A drone's removable arm plugs into a short stub that stays on the body. Design the stub. Datum: its inner end.

- Root: two clamp saddles, each 12 long, centred at 10 and 68. They take an octagon 20 wide and 30 high, with 6 mm corners at 45°. A 4 mm dowel comes down on the centre line at 10, to stop it from sliding.
- Outer end, at 146: a coupling with a tongue 36 long is glued inside. The tongue is made to suit your bore, but needs an oval way of 14.4 × 20 through it for the cables.
- Load: 194 N upward at 537, from the rotors.
- Outdoors, partly in the rain.
- 360 a year; mass counts.

The worst bending is at the outer saddle: 194 N × 469 mm = 91 N·m. A tube resists this at low mass and carries the cables inside.

The clamps fix the outside shape. With a 1.5 mm wall the second moment is about 12,000 mm⁴, so the stress is 91,000 × 15 / 12,000 = 114 MPa. That is under half the yield of 6061-T6, so no stronger alloy is needed. The bore is 17 × 27 mm, which leaves the coupling's tongue some wall round its cable way.

The section is the same all along, so the stub is sawn to 146 mm from an extruded profile and painted.

The only machining is a 4.1 mm hole for the dowel, 10 mm from the inner end and through the top wall only. It lies at the inner saddle, where the bending has fallen almost to nothing.

The part in FreeCAD (millimetres):

```python
"""Arm stub."""

import math
import FreeCAD as App
import Part
from FreeCAD import Vector

TUBE_W, TUBE_H, TUBE_CHAMFER, TUBE_CORNER, TUBE_WALL = 20, 30, 6, 2.5, 1.5
STUB_FROM, STUB_TO = 64, 210  # from the aircraft's centre
CLAMP_FROM = 68
CLAMP_L = 70
SADDLE = 12
SADDLES = (SADDLE / 2, CLAMP_L - SADDLE / 2)
DOWEL_HOLE = 4.1


def octagon_corners(grow=0.0):
    w, h, c = TUBE_W / 2 + grow, TUBE_H / 2 + grow, TUBE_CHAMFER + grow * (2 - math.sqrt(2))
    return [(w, c - h), (w, h - c), (w - c, h), (c - w, h), (-w, h - c), (-w, c - h), (c - w, -h), (w - c, -h)]


def octagon(length, grow=0.0, corner=0.0):
    """A bar along x of the arm's section, grown all round."""
    points = [Vector(0, y, z) for y, z in octagon_corners(grow)]
    bar = Part.Face(Part.makePolygon(points + points[:1])).extrude(Vector(length, 0, 0))
    if corner:
        long_edges = [e for e in bar.Edges if e.BoundBox.XLength > length / 2]
        bar = bar.makeFillet(corner, long_edges)
    return bar


def rod(start, way, d, length):
    """A rod, for a hole or a peg, from a point along a direction."""
    return Part.makeCylinder(d / 2, length, start, way)


UP = Vector(0, 0, 1)
STUB_PIN_AT = CLAMP_FROM + SADDLES[0] - STUB_FROM

stub = octagon(STUB_TO - STUB_FROM, 0, TUBE_CORNER)
stub = stub.cut(octagon(STUB_TO - STUB_FROM, -TUBE_WALL, TUBE_CORNER - TUBE_WALL))
stub = stub.cut(rod(Vector(STUB_PIN_AT, 0, 0), UP, DOWEL_HOLE, TUBE_H))

result = stub
Part.show(result)
```
